The lid closes a turntable's box and carries its whole drive from below. Datum: the turntable's axis, at the middle of the lid.

It drops into an opening of 172 x 152 mm and rests on a ledge 5 mm wide, 9 mm below the rim. It must end flush, because a gear wheel turns 1.5 mm above it.

Passing up through it: a spindle flange of 36 mm on the axis, and a pinion of 17.6 mm at x = −52.5. Under it lie four motor screws at x = −68 and −37, y = ±15.5; a 2.5 mm key must reach them from above.

The drive plate hangs from four countersunk M4 x 20 screws at x = −70 and 26, y = ±29. Its top is 5 mm below the lid, and it is 6 mm thick. Wood screws of 3 mm hold the lid down at (±55, ±61), in two cleats 20 mm square that lie under it along the inside of the front and back.

The load is 25 N with an object on the table. Dry room, 5 a year.

I rout this from 9 mm MDF, which fills the opening's depth and ends flush. It measures 171.6 x 151.6 mm, so it has 0.2 mm of play on each side and still lies 4.8 mm on the ledge.

The spindle's flange gets a 40 mm hole, 2 mm clear all round. The pinion gets 22 mm, also about 2 mm clear. Four 7 mm holes let the key down to the motor's screws.

All eight fixing holes are countersunk. At x = 26 a proud head would touch the wheel. The M4 x 20 screws pass 9 mm of lid and the 5 mm gap, and fill the 6 mm of plate.

For stiffness I count only the 112 mm of width beside the large hole. With 25 N in the middle of a 162 mm span, and 3000 MPa for the board, it sags about 0.1 mm. The plate below stiffens it further.

The part in CadQuery (millimetres):

```python
"""Box lid."""

import cadquery as cq

CLEARANCE = {3: 3.4, 4: 4.5, 5: 5.5, 6: 6.6}
SINK = 2.24  # ISO 10642 head diameter over thread diameter
BOX_WIDE = 180
BOX_DEEP = 160
PANEL, REBATE, PANEL_PLAY = 9, 5, 0.2
LIP = PANEL - REBATE
SIDE_LONG = BOX_DEEP - 2 * LIP
DECK = (BOX_WIDE - 2 * LIP - 2 * PANEL_PLAY, SIDE_LONG - 2 * PANEL_PLAY)
CLEAT = 20
LID_SCREW = 3
LID_SCREW_GRID = (110, BOX_DEEP - 2 * PANEL - CLEAT)
LID_SPINDLE_HOLE, LID_PINION_HOLE, LID_KEY_HOLE = 40, 22, 7
DRIVE_SCREW = 4
HANGERS = ((-70, -29), (-70, 29), (26, -29), (26, 29))
MOTOR_GRID = 31
MODULE = 1
WHEEL_TEETH = 90
PINION_TEETH = 15
CENTRES = MODULE * (WHEEL_TEETH + PINION_TEETH) / 2


def grid(wide, deep, x=0, y=0):
    return [(x + i * wide / 2, y + j * deep / 2) for i in (-1, 1) for j in (-1, 1)]


MOTOR_SCREWS = grid(MOTOR_GRID, MOTOR_GRID, -CENTRES)
LID_SCREWS = grid(*LID_SCREW_GRID)

panel = (
    cq.Workplane("XY")
    .box(*DECK, PANEL, centered=(True, True, False))
    .faces(">Z")
    .workplane(origin=(0, 0, PANEL))
    .hole(LID_SPINDLE_HOLE)
    .pushPoints([(-CENTRES, 0)])
    .hole(LID_PINION_HOLE)
    .pushPoints(MOTOR_SCREWS)
    .hole(LID_KEY_HOLE)
    .pushPoints(HANGERS)
    .cskHole(CLEARANCE[DRIVE_SCREW], SINK * DRIVE_SCREW, 90)
    .pushPoints(LID_SCREWS)
    .cskHole(CLEARANCE[LID_SCREW], 2 * LID_SCREW, 90)
)

result = panel
```
